Between the arms of this robot link a hand housing, 226 mm across and 196 mm wide, swings ±120° under a drive of 1,800 N m peak. With the crossing of swing axis and forearm axis as datum, a reducer with twelve M10 on a 116 mm circle and a 75 mm recess joins it 340 mm behind, and a like one inside one arm, 100 mm out; bearing cartridges (75 mm body, 108 mm flange, four M6 on 96 mm) enter from outside, 112 mm out: in that arm 250 mm behind the swing axis, in the other on it and 225 mm behind. Belts 20 mm wide run outside, centred 134 mm out, each with a tensioner and a cover; the root holds mitre gears in oil, is closed 180 mm behind by a cover with a 146 mm spigot, and carries two 40 x 62 x 12 mm bearings in its rear wall, with a 40 x 62 x 7 mm seal behind them. Eight M6 on a 162 mm circle hold that cover, and a 6 mm pin on its screw circle clocks each reducer. Two zeroing cartridges with 12 mm shanks are pressed in: one 310 mm behind and 106 mm beside the forearm axis, the other on the arm without the reducer, 128 mm out and 99 mm beside the swing axis; 900 a year, in foundry spray.

A closed oil room and two hollow arms in one light piece call for a casting: A356, poured in sand round one core and machined from all six sides.

The root is a pot. The rear reducer's twelve screws go in from inside, before the cover closes it, and clamp 28 mm of floor. A spigot just under 75 mm centres it on that reducer. The two bearings sit in a boss in the middle of the floor, between a shoulder and a circlip groove. Three M12 x 1.5 ports let the oil be filled, vented and drained.

Each arm is a tray. Its floor is 12 mm thick where the swing reducer is screwed on. The rim stops 128 mm out, while the belts lie between 124 and 144, so they lift on from the side and the covers close over them. Thirteen M6 threads in each rim hold a cover.

Elsewhere the inner faces stay as cast, 103 mm out, which leaves the hand housing 5 mm.

CAD program (CadQuery, mm):

```python
"""Wrist fork."""

import math
import cadquery as cq

STOCK = 4  # on the machined faces of castings
DRAFT = 2
LEAN = math.tan(math.radians(DRAFT))
LEAD_IN = 0.5
PITCH = {3: 0.5, 4: 0.7, 5: 0.8, 6: 1, 8: 1.25, 10: 1.5, 12: 1.75, 14: 2, 16: 2, 20: 2.5, 24: 2}
FINE = 1.5  # pitch of the oil ports, DIN 3852-1
CLEAR = {3: 3.4, 4: 4.5, 5: 5.5, 6: 6.6, 8: 9, 10: 11, 12: 13.5, 16: 17.5, 20: 22}
EDGE_BREAK = 0.5
spigot = lambda d: round(d - 0.05 - d / 3000, 2)  # slides into a bore of d, about H8/f7
warm_seat = lambda d: round(d - d / 2500, 3)  # a bearing's seat in aluminium, which grips until it is 40 K warmer
every = lambda n, start=0: tuple(start + 360 * k / n for k in range(n))
A4_RECESS, A4_CARRIER_RING, A4_CARRIER_DOWEL = 75, (116, 10, every(12, 15)), (6, 58, 0)  # the reducer behind the fork
A5_CARRIER_RING, A5_CARRIER_DOWEL = (116, 10, every(12, 15)), (6, 58, 0)  # the reducer that swings the hand housing
DOWEL_L = {6: 20, 8: 24, 10: 24, 12: 40}  # locating pins, half in each piece
SPIGOT = 6
CARTRIDGE_SHANK = 12
A4_MARK = 106
A5_MARK = 99
A4_GAUGE_X = -310
FORK_REAR, FORK_FRONT, FORK_FLOOR, FORK_ROOM = -340, -180, -312, 146
FORK_GAP = 100
BELT_FLOOR = 112
FORK_RIM = 128
FORK_ROOT = -256  # the centre of both arms' rear ends, before they lean in to their rims
COVER_R, COVER_RIM = (74, 86), 17  # at its rear and its front
A5_APEX, A6_APEX = -250, -225
MITRE_BACK = 40
CARTRIDGE_D, CARTRIDGE_FLANGE, CARTRIDGE_RING = 75, (108, 5.5), (96, 6, every(4, 45))
BELT_Z, ECCENTRIC, IDLER_Y = 123, 7, 12.7  # the tensioner's throw, and its roller's place when slack
B6908 = (40, 62, 12)
BORE_CLIP = {62: (65, 2)}  # DIN 472: groove, thickness
XY = cq.Plane.XY()
WAYS = {"+X": ((1, 0, 0), (0, 1, 0)), "-X": ((-1, 0, 0), (0, 1, 0)), "+Y": ((0, 1, 0), (1, 0, 0)), "-Y": ((0, -1, 0), (1, 0, 0)), "+Z": ((0, 0, 1), (1, 0, 0)), "-Z": ((0, 0, -1), (1, 0, 0))}


def facing(way, x=0, y=0, z=0):
    """A work plane through a point that looks along an axis."""
    return cq.Plane((x, y, z), WAYS[way][1], WAYS[way][0])


def offset(on, z, x=0, y=0):
    """A work plane moved along its own axes."""
    return cq.Plane(on.toWorldCoords((x, y, z)), on.xDir, on.zDir)


def polar(radius, angle, about=(0, 0)):
    return about[0] + radius * math.cos(math.radians(angle)), about[1] + radius * math.sin(math.radians(angle))


def ring(pattern):
    return [polar(pattern[0] / 2, angle) for angle in pattern[2]]


def box(u0, u1, v0, v1, radius=0):
    return [(u0, v0, radius), (u1, v0, radius), (u1, v1, radius), (u0, v1, radius)]


def outline(corners, on=XY):
    """A closed wire through corners (x, y), or (x, y, radius) where they are rounded."""
    if sum(a[0] * b[1] - a[1] * b[0] for a, b in zip(corners, [*corners[1:], corners[0]])) < 0:
        corners = corners[::-1]
    points, runs = [cq.Vector(c[0], c[1]) for c in corners], []
    for k, (corner, p) in enumerate(zip(corners, points)):
        radius = corner[2] if len(corner) > 2 else 0
        if not radius:
            runs.append((p, None, p))
            continue
        back, ahead = (points[k - 1] - p).normalized(), (points[(k + 1) % len(points)] - p).normalized()
        half = back.getAngle(ahead) / 2
        leg = radius / math.tan(half)
        runs.append((p + back * leg, p + (back + ahead).normalized() * (radius * (1 / math.sin(half) - 1)), p + ahead * leg))
    path = cq.Workplane(on).moveTo(runs[0][0].x, runs[0][0].y)
    for (_, middle, end), (following, _, _) in zip(runs, runs[1:] + runs[:1]):
        if middle is not None:
            path = path.threePointArc(middle, end)
        if (following - end).Length > 1e-6:
            path = path.lineTo(following.x, following.y)
    return path.wire()


def pad(corners, z0, z1, on=XY, draft=0):
    """Extrudes an outline from z0 to z1 over a work plane."""
    return outline(corners, offset(on, z0)).extrude(z1 - z0, taper=draft)


def spin(corners, on=XY):
    """Revolves a half section of (radius, height) about a work plane's normal."""
    return outline(corners, cq.Plane(on.origin, on.xDir, on.yDir * -1)).revolve(360, (0, 0, 0), (0, 1, 0))


def rod(d, z0, z1, on=XY):
    return spin(box(0, d / 2, z0, z1), on)


def boss(d, z0, z1, on=XY, edge=3):
    """A cast boss, d across at z1, that widens towards z0."""
    return spin([(0, z0), (d / 2 + abs(z1 - z0) * LEAN, z0), (d / 2, z1, edge), (0, z1)], on)


def holes(on, spots, d, depth, tap=0, sink=None, pitch=0, point=140):
    """Drills for a row of holes. tap: length of thread; sink: (d, depth) of a counterbore; point: the drill's angle"""
    core = d - pitch
    wall = [(d / 2, -tap), (core / 2, -tap)] if 0 < tap < depth else []
    end = (core if wall else d) / 2
    mouth = [(sink[0] / 2, STOCK), (sink[0] / 2, -sink[1]), (d / 2, -sink[1])] if sink else [(d / 2, 1)]
    tool = spin([(0, mouth[0][1]), *mouth, *wall, (end, -depth), (0, -depth - core / 2 / math.tan(math.radians(point / 2)))]).val()
    return cq.Workplane(on).pushPoints(spots).eachpoint(lambda loc: tool.moved(loc), True)


def seat(on, d, depth, fit=False, above=STOCK + 1, island=0):
    """What is cut away for a round face or bore."""
    r, inner = d / 2, island / 2
    mouth = [(r, -LEAD_IN), (r + LEAD_IN, 0), (r + LEAD_IN, above)] if fit and not inner else [(r, above)]
    return spin([(inner, above), (inner, -depth), (r, -depth), *mouth], on)


def flat(on, u, v, above=STOCK + 1):
    """What is cut away for a face, from and to along both axes of its plane."""
    return pad(box(*u, *v, 10), 0, above, on)


def tapped(on, spots, d, length):
    return holes(on, spots, d, length + 3 * PITCH[d], length, pitch=PITCH[d])


def reamed(on, spots, d, depth):
    return holes(on, spots, d, depth)


def port(on, d, depth, length):
    return holes(on, [(0, 0)], d, depth, length, pitch=FINE)


def dowel_hole(on, dowel, facing_it=False):
    """A blind hole for half of a dowel; the piece that faces it has its angle the other way round."""
    d, radius, angle = dowel
    return reamed(on, [polar(radius, -angle if facing_it else angle)], d, DOWEL_L[d] / 2 + 1)


def gauge_hole(on, depth):
    return reamed(on, [(0, 0)], CARTRIDGE_SHANK, depth)


def clip_groove(on, d, depth):
    """The groove of a circlip that bears on a bearing's ring so deep in its bore."""
    groove_d, thickness = BORE_CLIP[d]
    return rod(groove_d, -thickness - 0.15, 0, offset(on, thickness + 0.15 - depth))


def bevel(on, size, lands):
    """What its chamfer takes off a cast rim. Lands gives the outlines of the rim's face at any inset."""
    depth = 2
    waste = cq.Workplane()
    for corners in lands(size - 2 * depth):
        waste = waste.union(pad(corners, -depth, size, on))
    for corners in lands(size - depth):
        waste = waste.cut(pad(corners, -depth, depth, on, draft=45))
    return waste


def oblong(apex, inset):
    """The outline of a fork arm whose rear shaft lies at apex, so far inside the cover's edge."""
    rear, front = (r - inset for r in COVER_R)
    flare = (rear - front) / apex
    return ((apex - rear, -rear * (1 - flare), rear - 4), (front, -front * (1 + flare), front - 1), (front, front * (1 + flare), front - 1), (apex - rear, rear * (1 - flare), rear - 4))


def cover_spots(apex):
    rear, front = (r - COVER_RIM / 2 for r in COVER_R)
    sides = [(apex * share, side * (front + (rear - front) * share)) for share in (0.1, 0.38, 0.66, 0.94) for side in (-1, 1)]
    return [*sides, *(polar(front, a) for a in (-52, 0, 52)), *(polar(rear, a, (apex, 0)) for a in (148, 212))]


FORK_ARMS = {"A5": ("+Z", A5_APEX), "A6": ("-Z", A6_APEX)}
FORK_BACK, FORK_MOUTH, FORK_BOTTOM = facing("-X", FORK_REAR), facing("+X", FORK_FRONT), facing("+X", FORK_FLOOR)
SEAT_Z = MITRE_BACK + 2  # the first bearing behind a mitre gear
A5_INPUT_LIP, A5_INPUT_BORE = A5_APEX - SEAT_Z + 4, offset(FORK_BACK, SPIGOT)  # the lip is the shoulder of its bearings
A5_INPUT_DEPTH = A5_APEX - SEAT_Z - FORK_REAR + SPIGOT
GEAR_COVER_D = 176
GEAR_COVER_RING = (162, 6, every(8, 22.5))
CARTRIDGE_SEATS = [facing("+Z", A5_APEX, 0, BELT_FLOOR), facing("-Z", A6_APEX, 0, -BELT_FLOOR), facing("-Z", z=-BELT_FLOOR)]
A5_CARRIER = facing("+Z", z=BELT_FLOOR)
A5_CARRIER_HOLES = holes(A5_CARRIER, ring(A5_CARRIER_RING), CLEAR[10], BELT_FLOOR - FORK_GAP + 1)
FORK_HOLES = holes(offset(FORK_BOTTOM, 2), ring(A4_CARRIER_RING), CLEAR[10], FORK_FLOOR - FORK_REAR + 3, sink=(18, 2))
A4_GAUGE, A5_GAUGE = facing("+X", A4_GAUGE_X, A4_MARK), facing("-Z", 0, A5_MARK, -FORK_RIM)
FORK_PLUGS = [facing("+Y", -228, 97), facing("+Y", -276, 97), facing("-Y", -276, -97)]  # to vent, to fill and to drain
TENSIONERS = [offset(facing(way), BELT_Z, apex / 2, IDLER_Y + ECCENTRIC) for way, apex in FORK_ARMS.values()]
FORK_PORTS = [port(on, 12, 28, 28) for on in FORK_PLUGS]
A5_DOWEL = reamed(A5_CARRIER, [polar(*A5_CARRIER_DOWEL[1:])], A5_CARRIER_DOWEL[0], BELT_FLOOR - FORK_GAP + 1)
FORK_RIMS = {axis: offset(facing(way), FORK_RIM) for axis, (way, _) in FORK_ARMS.items()}
FORK_CUTS = [
    seat(offset(FORK_BACK, SPIGOT), 96, 0, above=8),
    seat(FORK_BACK, 190, 0, above=SPIGOT + 8, island=spigot(A4_RECESS)),
    seat(FORK_MOUTH, FORK_ROOM, 8, fit=True),
    tapped(FORK_MOUTH, ring(GEAR_COVER_RING), 6, 12),
    seat(A5_INPUT_BORE, warm_seat(B6908[1]), A5_INPUT_DEPTH, fit=True),
    seat(offset(A5_INPUT_BORE, -A5_INPUT_DEPTH), 57, 5, above=1),
    clip_groove(A5_INPUT_BORE, B6908[1], A5_INPUT_DEPTH - 2 * B6908[2]),
    dowel_hole(FORK_BACK, A4_CARRIER_DOWEL, True),
    FORK_HOLES,
    *[flat(FORK_RIMS[axis], (apex - 84, 96), (-114, 100)) for axis, (_, apex) in FORK_ARMS.items()],
    *[tapped(FORK_RIMS[axis], cover_spots(apex), 6, 13) for axis, (_, apex) in FORK_ARMS.items()],
    *[cut for on in CARTRIDGE_SEATS for cut in (seat(on, CARTRIDGE_FLANGE[0] + 2, 0), seat(on, CARTRIDGE_D, 16 if on.origin.x == 0 else 58, fit=True), tapped(on, ring(CARTRIDGE_RING), 6, 13))],
    seat(A5_CARRIER, 2 * (COVER_R[1] - COVER_RIM) - 2, 0),
    seat(A5_CARRIER, CARTRIDGE_D, 18, fit=True),
    A5_CARRIER_HOLES,
    *[cut for on in TENSIONERS for cut in (seat(on, 48, 0), tapped(on, [(0, 0)], 6, 11))],
    *FORK_PORTS,
    A5_DOWEL,
    gauge_hole(A4_GAUGE, 19),
    gauge_hole(A5_GAUGE, FORK_RIM - FORK_GAP),
]
FORK_BACK_R = 86
FORK_MOUTH_FACE = seat(FORK_MOUTH, GEAR_COVER_D + 8, 0)
FORK_CHEEK = flat(facing("-Z", z=FORK_GAP), (-90, 90), (-90, 90))  # bears the A5 reducer
fork_levels = lambda apex: ((-2, FORK_ROOT, -5), (66, FORK_ROOT, -3), (FORK_RIM + STOCK, apex, -0.5))  # height, rear centre and inset of an arm's outline
gauge_ear = lambda inset: box(inset - 14, 14 - inset, inset - A5_MARK - 14, -76 - inset, 12 - inset)


def fork_skin():
    mouth = FORK_FRONT - FORK_REAR + 3
    skin = spin([(0, -SPIGOT - 5), (A4_RECESS / 2 + 3, -SPIGOT - 3), (A4_RECESS / 2 + 4, -5), (FORK_BACK_R, -3), (FORK_BACK_R, 22, 10), (96, 44, 30), (96, mouth - 12, 6), (GEAR_COVER_D / 2, mouth), (0, mouth + 4)], facing("+X", FORK_REAR))
    for on in FORK_PLUGS:
        skin = skin.union(boss(28, -8, 0, on, 2))
    # ears for the zeroing cartridges
    ear = pad(box(A4_GAUGE_X - 18, A4_GAUGE_X, 76, A4_MARK + 13, 4), 0, 13, draft=DRAFT).faces(">Z").edges().fillet(2)
    skin = skin.union(ear.mirror("XY", union=True))
    skin = skin.union(pad(gauge_ear(0), FORK_GAP - 2, FORK_RIM + STOCK, facing("-Z"), draft=DRAFT))
    for way, apex in FORK_ARMS.values():
        sections = [outline(oblong(x, inset), offset(facing(way), z)).val() for z, x, inset in fork_levels(apex)]
        skin = skin.union(cq.Workplane(obj=cq.Solid.makeLoft(sections, True)))
        skin = skin.cut(pad(oblong(apex, COVER_RIM - 0.5), FORK_RIM + STOCK + 1, BELT_FLOOR + 3, facing(way), draft=3))  # belt chamber
    for on in TENSIONERS:
        skin = skin.union(boss(36, -10, 3, on, 2))
    return skin


def fork_room():
    cheek = FORK_GAP + 3
    room = (
        pad([(FORK_FRONT + 3, -cheek, 8), (140, -cheek), (140, cheek), (FORK_FRONT + 3, cheek, 8)], -130, 130, facing("-Y"))
        .cut(rod(150, FORK_GAP - 3, cheek + 1))
        .union(spin([(0, FORK_REAR - 40), (26, FORK_REAR - 40), (26, A5_INPUT_LIP), (37, A5_INPUT_LIP, 2), (40, FORK_FLOOR + 2, 5), (FORK_ROOM / 2, FORK_FLOOR + 2, 4), (FORK_ROOM / 2, FORK_FRONT - 16),
                     (FORK_ROOM / 2 - 3, FORK_FRONT - 10), (FORK_ROOM / 2 - 3, FORK_FRONT + 10), (0, FORK_FRONT + 10)], facing("+X")))
        .union(pad(box(-60, 60, -90, 90, 20), A5_INPUT_LIP + 4, FORK_FRONT - 20, facing("+X")))
        .union(rod(CARTRIDGE_D - 8, -150, 150))
    )
    for on in CARTRIDGE_SEATS[:2]:
        room = room.union(rod(CARTRIDGE_D - 8, -70, 38, on))
    return room


def fork_bevel(axis):
    """What the chamfer takes off the rim of a fork arm."""
    _, low, high = fork_levels(FORK_ARMS[axis][1])
    _, rear, edge = (b + (a - b) * STOCK / (high[0] - low[0]) for a, b in zip(low, high))
    return bevel(FORK_RIMS[axis], EDGE_BREAK, lambda inset: [oblong(rear, edge + inset)] + [gauge_ear((FORK_RIM - FORK_GAP + 2) * LEAN + inset)] * (axis == "A6"))


fork = fork_skin().cut(fork_room())
for tool in FORK_CUTS:
    fork = fork.cut(tool)
fork = (
    fork.edges("%CIRCLE")
    .filter(lambda e: abs(e.Center().x - FORK_REAR) < 0.01 and abs(e.radius() - FORK_BACK_R) < 0.01)
    .chamfer(EDGE_BREAK)
)
fork = fork.cut(FORK_MOUTH_FACE).cut(FORK_CHEEK)
for axis in FORK_ARMS:
    fork = fork.cut(fork_bevel(axis))

result = fork
```
